Please design the fixed base of a floor-standing robot arm, 60 a year. Heights are from the floor, angles from straight ahead.

- Below: a 20 mm steel plate, 500 x 430. Eight M12 on a 356 mm circle from 22.5°, 8 mm dowels at ±90° on it.
- Centre: the swing reducer's output, 168 mm across, end face at 86. Twelve M10 on 146 mm from 15°, put in from below; locating pin, 6 mm shank, at 73 mm, 0°. Peak 1,900 N·m about the axis, and the shoulder drive tips it with as much. Its grease leaves 45 mm behind the axis.
- Above: a turntable, underside at 250. A 6 mm gauge pin, put through it at 221 mm radius, 25°, enters the base to set the swing's zero.
- A 25 mm stop pin at 228 mm radius, 32°, hit with up to 29 kN by a dog that sweeps 212 to 244 mm from the axis, above 228.
- Eight cables, looping at 155 mm radius on a tray at 55 (M6 at 180 mm radius; 135°, 45°, −45°). Five of them enter at the rear, with the board's own cable and the earth lead, through at least 90 x 75 mm; the other three start at the board.
- Inside: a 90 x 56 mm board and an M6 earth lug.

The base must hold 1,900 N·m in its middle and leave a ring free for cables, so I make it a pot with a central boss. It is sand-cast in A356, T6, with a core for the rear connector box; at 60 a year a pattern, a core box and a drilling jig are all the tooling it needs.

The reducer sits in a 4 mm recess on a 20 mm hub. Against the swing each M10 carries 1,900 / (12 × 0.073) = 2.2 kN across it, and the tipping pulls the worst one with 4 × 1,900 / (12 × 0.146) = 4.3 kN. Tightened to 25 kN (class 8.8), that one still grips with 0.15 × (25 − 4.3) = 3.1 kN, so the joint holds. The boss is hollow below, so those screws go in from underneath.

The wall grows from about 6.5 mm at the rim to 14 at the floor, as the draft runs. The stop pin stands 70 mm deep in a boss that flares into the wall, which spreads the 29 kN. A set screw holds the pin, so a bent one can be changed.

The rear window is 104 x 86 mm, and the grease port faces it. Only the foot, hub, boss and earth pad are faced, each with 3 mm of stock.

The part in FreeCAD (millimetres):

```python
"""Pedestal."""

import math
import FreeCAD as App
import Part
from FreeCAD import Vector

PITCH = {2: 0.4, 3: 0.5, 4: 0.7, 5: 0.8, 6: 1, 8: 1.25, 10: 1.5, 12: 1.75}  # ISO coarse
CLEAR = {3: 3.4, 4: 4.5, 5: 5.5, 6: 6.6, 8: 9, 10: 11, 12: 13.5}
STOCK = 3  # machining stock on castings
DRAFT, POCKET_DRAFT, ROOT_BLEND, CAST_EDGE = 1, 2, 4, 1.5
LEAD_IN, EDGE_BREAK = 1, 0.5
DOWEL_D = 8
DOWEL_TIGHT = DOWEL_D - 0.02
DIAMOND_SHANK = (6, 9)
WAYS = {"+X": (1, 0, 0), "-X": (-1, 0, 0), "+Y": (0, 1, 0), "-Y": (0, -1, 0), "+Z": (0, 0, 1), "-Z": (0, 0, -1)}
UP = Vector(0, 0, 1)


def plane(origin, x_dir, z_dir):
    x_dir, z_dir = Vector(*x_dir), Vector(*z_dir).normalize()
    return App.Placement(Vector(*origin), App.Rotation(x_dir, z_dir.cross(x_dir), z_dir, "ZXY"))


def facing(way, at, centre=(0, 0, 0)):
    """The plane that looks along `way` at that coordinate. Its x is X, or Y if it looks along X."""
    origin = [at if axis == way[1] else value for axis, value in zip("XYZ", centre)]
    return plane(origin, (0, 1, 0) if way[1] == "X" else (1, 0, 0), WAYS[way])


def polar(r, angle):
    return r * math.cos(math.radians(angle)), r * math.sin(math.radians(angle))


def ring(circle, count, start=0):
    return [polar(circle / 2, start + 360 * k / count) for k in range(count)]


def corners(x, y):
    return [(x, y), (-x, y), (-x, -y), (x, -y)]


def mirrored(half):
    """An outline that is symmetric about X, anticlockwise, from its +Y half."""
    return [*half, *[(x, -y) for x, y in reversed(half)]]


def lean(height, draft=DRAFT):
    return height * math.tan(math.radians(draft))


def drill(piece, place, points, d, depth, kind="through", deburr=False):
    """Drills a pattern of holes into a plane. Holes that stay open have their mouths countersunk."""
    tools = [Part.makeCylinder(d / 2, depth, Vector(0, 0, -depth))]
    if kind == "tapped":  # the drill goes three pitches past the thread
        deep = depth + 3 * PITCH[d]
        tools.append(Part.makeCylinder(round(d - PITCH[d], 1) / 2, deep, Vector(0, 0, -deep)))
    if deburr:
        tools.append(Part.makeCone(d / 2, d / 2 + EDGE_BREAK, EDGE_BREAK, Vector(0, 0, -EDGE_BREAK)))
    spots = [(place * App.Placement(Vector(x, y, 0), App.Rotation())).toMatrix() for x, y in points]
    for tool in tools:
        piece = piece.cut([tool.transformed(spot) for spot in spots])
    return piece.removeSplitter()


def seat(piece, z, d, depth, lead_in=LEAD_IN):
    """A bored seat with its lead-in."""
    piece = piece.cut(Part.makeCylinder(d / 2, depth, Vector(0, 0, z - depth)))
    return piece.cut(Part.makeCone(d / 2, d / 2 + lead_in, lead_in, Vector(0, 0, z - lead_in)))


def skim(piece, place, d, stock=STOCK):
    """Faces off what stands above a plane, within a diameter."""
    return piece.cut(Part.makeCylinder(d / 2, stock).transformed(place.toMatrix())).removeSplitter()


def boss(z, points, d, height, draft=DRAFT):
    """Round cast bosses (or pockets) that narrow upward."""
    return [Part.makeCone(d / 2, d / 2 - lean(height, draft), height, Vector(x, y, z)) for x, y in points]


def chamfered(profile):
    """The corners of a turned profile, (r, z); a third number is a chamfer on that corner."""
    points = []
    for before, corner, after in zip([profile[-1], *profile], profile, [*profile[1:], profile[0]]):
        for other in (before, after) if len(corner) == 3 else ():
            share = corner[2] / math.dist(corner[:2], other[:2])
            points.append(tuple(a + (b - a) * share for a, b in zip(corner[:2], other)))
        if len(corner) == 2:
            points.append(corner)
    return points


def outline(points, radius, z=0, inset=0):
    """A convex anticlockwise polygon with rounded corners, moved inward by `inset`."""
    points = [Vector(x, y, z) for x, y in points]
    arcs = []
    for before, corner, after in zip([points[-1], *points], points, [*points[1:], points[0]]):
        first = (corner - before).normalize().cross(UP)
        last = (after - corner).normalize().cross(UP)
        middle = (first + last).normalize()
        centre = corner - middle * (radius / middle.dot(first))
        arcs.append([centre + way * (radius - inset) for way in (first, middle, last)])
    edges = []
    for arc, following in zip(arcs, [*arcs[1:], arcs[0]]):
        edges += [Part.Arc(*arc).toShape(), Part.LineSegment(arc[2], following[0]).toShape()]
    return Part.Wire(edges)


def drafted(points, radius, z, height):
    """A cast block on a rounded outline, that narrows upward."""
    return Part.makeLoft([outline(points, radius, z), outline(points, radius, z + height, lean(height))], True, True)


def spin(profile):
    """Revolves a profile about Z."""
    points = [Vector(r, 0, z) for r, z in chamfered(profile)]
    return Part.Face(Part.makePolygon([*points, points[0]])).revolve(Vector(0, 0, 0), UP, 360)


CENTRE = [(0, 0)]
ZERO_PIN = 6

# the main reducer's output
OUTPUT_D, OUTPUT_FACE, OUTPUT_CIRCLE, OUTPUT_SCREWS = 168, -114, 146, 12
OUTPUT_RECESS = 4  # the carrier is centred in a recess this deep
PORT_THREAD, PORT_BORE = 8, 7  # grease ports
FIT = 0.04

MOTOR_1_Z = 200
HUB_THICK = 20  # under the carriers' screws

LOOP_CLIP_OFFSET = 25  # from the screw to the bundle
LOOP_R, LOOP_ANCHOR = 155, 135  # the rolling loop round the swing drive, and the angle at which both its ends are clamped
FOOT_THICK = 20
FOOT_SCREWS, FOOT_DOWELS = ring(356, 8, 22.5), ring(356, 2, 90)
PEDESTAL_LOW, PEDESTAL_TOP, PEDESTAL_FLOOR = FOOT_THICK - STOCK, 246, 34
PEDESTAL_D, PEDESTAL_BORE = 419, 398  # at the foot, and at the rim
CARRIER_1_Z = MOTOR_1_Z + OUTPUT_FACE
BOSS_TOP, BOSS_CEILING, BOSS_D, BOSS_HOLLOW = CARRIER_1_Z + OUTPUT_RECESS, CARRIER_1_Z - HUB_THICK, 204, 176
HUB_SEAT_D = 168  # faced for the carriers' screws
BOX_REAR, BOX_HALF, BOX_CORNER, BOX_TOP, BOX_WALL = -270, 96, 24, 178, 10
WINDOW_HALF, WINDOW_LOW, WINDOW_TOP = 52, 72, 158
SWING_STOP_R, SWING_STOP_ANGLE = 228, 32  # the turntable's dog stands opposite
STOP_PIN_D = 25
STOP_PIN_SUNK = 70
STOP_BOSS_TOP = 190
STOP_BOSS_REACH, STOP_BOSS_BLEND = 258, 10
STOP_BOSS_OUTLINE = mirrored([(STOP_BOSS_REACH, 19), (PEDESTAL_D / 2 - 34, 62)])  # at the foot; it flares into the wall
STOP_TURN = App.Placement(Vector(0, 0, 0), App.Rotation(UP, SWING_STOP_ANGLE))
STOP_PIN = STOP_TURN * facing("+Z", STOP_BOSS_TOP, (SWING_STOP_R, 0, 0))
STOP_PIN_THREAD = STOP_TURN * facing("+X", STOP_BOSS_REACH - 2, (0, 0, STOP_BOSS_TOP - STOP_PIN_SUNK / 2))
SWING_ZERO = [polar(221, SWING_STOP_ANGLE - 7)]
BOARD_SCREWS = corners(41, 24)
BASE_BOARD = App.Placement(Vector(-147, 0, PEDESTAL_FLOOR), App.Rotation(UP, 90))
EARTH_AT, EARTH_PAD_D = polar(BOSS_D / 2 + 4, 220), 28  # a pad on the middle boss, faced with it and left bare
EARTH = App.Placement(Vector(*EARTH_AT, BOSS_TOP), App.Rotation(UP, 170))
TRUNK_POST = App.Placement(Vector(-182, -23, PEDESTAL_FLOOR), App.Rotation(UP, 90))
LOOP_BOSS_TOP, LOOP_BOSS_D, LOOP_BOSS_ANGLES = 55, 30, (LOOP_ANCHOR, 45, -45)  # the loop's tray lies on these and on the bosses of the foot's screws
LOOP_BOSSES, LOOP_TRAY_SCREWS = ([polar(LOOP_R + LOOP_CLIP_OFFSET + out, angle) for angle in LOOP_BOSS_ANGLES] for out in (6, 0))
OUTLET_FACE, OUTLET_PAD, OUTLET_Z, OUTLET_X = -106, 22, 79, -45  # the grease of axis 1 leaves toward the window, through a tube that is screwed in for the change
SWING_OUTLET = facing("-X", OUTLET_FACE, (0, 0, OUTLET_Z))
BOX_FACE = plane((BOX_REAR, 0, PEDESTAL_LOW), (0, -1, 0), (-1, 0, lean(1)))
LID_SCREWS = [(side * (WINDOW_HALF + 10), z - PEDESTAL_LOW) for side in (1, -1) for z in (WINDOW_LOW + 8, WINDOW_TOP - 8)]  # for the window's lid
FLOOR_DRAIN = polar(130, 205)
# plane, points, diameter, depth, kind (through, blind, reamed, tapped or tapped through), deburred
PEDESTAL_HOLES = [
    (facing("-Z", FOOT_THICK), FOOT_SCREWS, 12, 23, "tapped"),
    (facing("-Z", FOOT_THICK), FOOT_DOWELS, DOWEL_TIGHT, PEDESTAL_FLOOR - FOOT_THICK, "reamed"),
    (facing("-Z", BOSS_CEILING), ring(OUTPUT_CIRCLE, OUTPUT_SCREWS, 180 / OUTPUT_SCREWS), CLEAR[10], HUB_THICK),
    (facing("+Z", CARRIER_1_Z), [(OUTPUT_CIRCLE / 2, 0)], DIAMOND_SHANK[0] - 0.02, DIAMOND_SHANK[1] + 1, "reamed"),
    (SWING_OUTLET, CENTRE, PORT_THREAD, 10, "tapped through"),
    (SWING_OUTLET, CENTRE, PORT_BORE, OUTLET_X - OUTLET_FACE + 5, "blind"),
    (facing("+Z", CARRIER_1_Z), [(OUTLET_X, 0)], PORT_BORE, CARRIER_1_Z - OUTLET_Z, "blind"),
    (BASE_BOARD, BOARD_SCREWS, 3, 8, "tapped"),
    (facing("+Z", LOOP_BOSS_TOP), LOOP_TRAY_SCREWS, 6, 15, "tapped"),
    (EARTH, CENTRE, 6, 15, "tapped"),
    (TRUNK_POST, CENTRE, 6, PEDESTAL_FLOOR - FOOT_THICK, "tapped through"),
    (facing("-Z", FOOT_THICK, (*FLOOR_DRAIN, 0)), CENTRE, 8, PEDESTAL_FLOOR - FOOT_THICK, "through", True),
    (BOX_FACE, LID_SCREWS, 5, BOX_WALL + 7, "tapped through", True),
    (facing("+Z", STOP_BOSS_TOP), SWING_ZERO, ZERO_PIN, 12, "reamed", True),
    (STOP_PIN, CENTRE, STOP_PIN_D, STOP_PIN_SUNK, "reamed"),
    (STOP_PIN_THREAD, CENTRE, 8, STOP_BOSS_REACH - SWING_STOP_R - STOP_PIN_D / 2, "tapped through", True),
]


def box_outline(inset=0):
    rear, half = BOX_REAR + inset, BOX_HALF - inset
    return mirrored([(-150, half), (rear + BOX_CORNER, half), (rear, half - BOX_CORNER)])


def reach(edge):
    """How far the middle of an edge is from the pedestal's axis."""
    return math.hypot(edge.CenterOfMass.x, edge.CenterOfMass.y)


def roots(body, side):
    """The upright edges where a block meets the round wall, on the +X or -X side."""
    return [e for e in body.Edges if e.BoundBox.ZLength > 100 and abs(reach(e) - PEDESTAL_D / 2) < 4
            and side * e.CenterOfMass.x > 0 and abs(e.CenterOfMass.y) > 1]


def pedestal_body():
    """The pedestal as its pattern forms it; a core makes the room in the connector box."""
    body = boss(PEDESTAL_LOW, CENTRE, PEDESTAL_D, PEDESTAL_TOP - PEDESTAL_LOW)[0]
    body = body.makeFillet(CAST_EDGE, [e for e in body.Edges if e.CenterOfMass.z > PEDESTAL_TOP - 0.01])
    body = body.fuse(drafted(box_outline(), 6, PEDESTAL_LOW, BOX_TOP - PEDESTAL_LOW)).removeSplitter()
    body = body.makeFillet(2.5, [e for e in body.Edges if e.BoundBox.ZLength < 0.1 and abs(e.CenterOfMass.z - BOX_TOP) < 0.1
                                 and reach(e) > PEDESTAL_D / 2])
    body = body.makeFillet(ROOT_BLEND, roots(body, -1))
    stop = drafted(STOP_BOSS_OUTLINE, 16, PEDESTAL_LOW, STOP_BOSS_TOP - PEDESTAL_LOW)
    body = body.fuse(stop.transformed(STOP_TURN.toMatrix())).removeSplitter()
    body = body.makeFillet(STOP_BOSS_BLEND, roots(body, 1))
    floor_r = PEDESTAL_BORE / 2 - lean(PEDESTAL_TOP - PEDESTAL_FLOOR)
    body = body.cut(spin([(0, PEDESTAL_TOP), (PEDESTAL_BORE / 2, PEDESTAL_TOP), (floor_r, PEDESTAL_FLOOR, 6), (BOSS_D / 2, PEDESTAL_FLOOR, 6),
                          (BOSS_D / 2 - 3, BOSS_TOP + STOCK), (0, BOSS_TOP + STOCK)]))
    body = body.cut(boss(PEDESTAL_LOW, CENTRE, BOSS_HOLLOW + 4, BOSS_CEILING - STOCK - PEDESTAL_LOW, POCKET_DRAFT)[0])
    body = body.fuse(boss(PEDESTAL_LOW, [*FOOT_SCREWS, *LOOP_BOSSES], LOOP_BOSS_D, LOOP_BOSS_TOP - PEDESTAL_LOW, POCKET_DRAFT)).removeSplitter()
    body = body.fuse(boss(PEDESTAL_FLOOR, [EARTH_AT], EARTH_PAD_D, BOSS_TOP + STOCK - PEDESTAL_FLOOR, POCKET_DRAFT)[0]).removeSplitter()
    pad_face = OUTLET_FACE - lean(OUTLET_Z - PEDESTAL_FLOOR)
    pad = mirrored([(-BOSS_HOLLOW / 2 - 4, OUTLET_PAD / 2), (pad_face, OUTLET_PAD / 2)])
    return body.fuse(drafted(pad, 3, PEDESTAL_FLOOR, CARRIER_1_Z - PEDESTAL_FLOOR)).removeSplitter()


def box_room():
    room = Part.Face(outline(box_outline(BOX_WALL + 2), 6, PEDESTAL_FLOOR)).extrude(Vector(0, 0, BOX_TOP - BOX_WALL - PEDESTAL_FLOOR))
    room = room.cut(Part.makeCylinder(PEDESTAL_D / 2 - 2, 25, Vector(0, 0, PEDESTAL_FLOOR)))
    window = Part.Face(outline(corners(WINDOW_HALF, (WINDOW_TOP - WINDOW_LOW) / 2), 6)).extrude(Vector(0, 0, 30))
    place = facing("-X", BOX_REAR + 20, (0, 0, (WINDOW_LOW + WINDOW_TOP) / 2))
    return room.fuse(window.transformed(place.toMatrix())).removeSplitter()


pedestal = pedestal_body().cut(box_room())
pedestal = skim(pedestal, facing("-Z", FOOT_THICK), 2 * PEDESTAL_D)
pedestal = pedestal.makeChamfer(EDGE_BREAK, [e for e in pedestal.Edges if abs(e.CenterOfMass.z - FOOT_THICK) < 0.01
                                             and type(e.Curve) is Part.Circle and abs(e.Curve.Radius - BOSS_HOLLOW / 2) < 3])
pedestal = skim(pedestal, facing("-Z", BOSS_CEILING), HUB_SEAT_D)
pedestal = skim(pedestal, facing("+Z", BOSS_TOP), BOSS_D + 4)
pedestal = skim(pedestal, EARTH, EARTH_PAD_D)
pedestal = seat(pedestal, BOSS_TOP, OUTPUT_D + FIT / 2, OUTPUT_RECESS)
for holes in PEDESTAL_HOLES:
    pedestal = drill(pedestal, *holes)

result = pedestal
Part.show(result)
```
